Spinning at up to 15,000 rpm under a drone's motor, this part breaks 6 L/min of spray liquid into droplets at its rim. The liquid falls on its upper face from a 5.8 mm spout 15 mm off the axis, whose 10 mm wide end hangs 4 mm above that face. The motor's shaft points down, is 8 mm in diameter and ends 4 mm below the same face; its last 14 mm have a flat 3 mm from the axis, and its end is tapped M4. A fixed shroud with a 90 mm opening ends 2 mm above the face. The drive gives 0.33 N m continuously. Pesticides wet every surface, and a worn or clogged piece is changed in the field. Annual need: 240.

Torque limits the diameter. At 88 mm the rim runs at 69 m/s, and flinging out 0.1 kg/s takes 0.1 x 0.044 x 69 = 0.30 N m, just under the 0.33 available.

Thirty-six grooves, 1.6 mm wide and 1.2 mm deep, run from 22 mm radius to the rim. They start outside the spout, so the liquid first spreads on a smooth centre and then divides evenly.

The disc is 4 mm thick, with a 2 mm bevel under the rim. Spin stress at the bore is about 1,000 x 69² x 0.85 = 4 MPa, low enough for PA12. Printing it from powder gives the grooves and the D-shaped bore in one step.

A hub 16 mm across rises 14 mm and clears the spout by 2 mm. Its bore has the flat over the lower 14.3 mm, up to where the shaft's flat ends, and is round above. One screw and washer from below hold the disc, so it changes quickly. The shaft ends 4 mm below the upper face, flush with the underside. Were the underside plain, the washer would tighten on steel, and a bore whose flat is printed 0.2 mm short would leave the disc loose by as much. So a pad 12 mm across and 0.3 mm high stands round the bore, and the washer presses the disc against the shoulder where the shaft's flat ends. That shoulder bears on only 3 mm² of nylon, which yields until the washer meets the shaft's end: the squeeze stops at 0.3 mm, or at 0.1 mm with the short flat, and the screw stays tight on steel.

CAD program (FreeCAD, mm):

```python
"""Atomizer disc. The origin is in its grooved top face."""

import FreeCAD as App
import Part
from FreeCAD import Vector

DISC_D = 88
DISC_T = 4
DISC_GROOVES = 36
SPINDLE_D = 8
SPINDLE_FLAT = 3
DISC_HUB_D = 16
DISC_HUB_H = 14

# Under the disc, as wide as the washer: it stands proud of the shaft's end, so that the washer grips the disc
DISC_PAD_D = 12
DISC_PAD_H = 0.3

disc = Part.makeCylinder(DISC_D / 2, DISC_T, Vector(0, 0, -DISC_T))
disc = disc.makeChamfer(2, [e for e in disc.Edges if e.CenterOfMass.z < -DISC_T + 0.01])

groove = Part.makeBox(DISC_D / 2, 1.6, 2.4, Vector(DISC_D / 4, -0.8, -1.2))
disc = disc.cut([
    groove.rotated(Vector(0, 0, 0), Vector(0, 0, 1), i * 360 / DISC_GROOVES)
    for i in range(DISC_GROOVES)
])

hub = Part.makeCylinder(DISC_HUB_D / 2, DISC_HUB_H)
pad = Part.makeCylinder(DISC_PAD_D / 2, DISC_T + DISC_PAD_H, Vector(0, 0, -DISC_T - DISC_PAD_H))
disc = disc.multiFuse([hub, pad]).removeSplitter()

# The bore is flatted up to 4 mm below the hub's top, and round above
bottom = -DISC_T - DISC_PAD_H
bore = Part.makeCylinder(SPINDLE_D / 2 + 0.1, DISC_HUB_H - bottom, Vector(0, 0, bottom))
flat = Part.makeBox(
    SPINDLE_D, 2 * SPINDLE_D, DISC_HUB_H - 4 - bottom,
    Vector(SPINDLE_FLAT + 0.1, -SPINDLE_D, bottom),
)
disc = disc.cut(bore.cut(flat))

result = disc.removeSplitter()
Part.show(result)
```
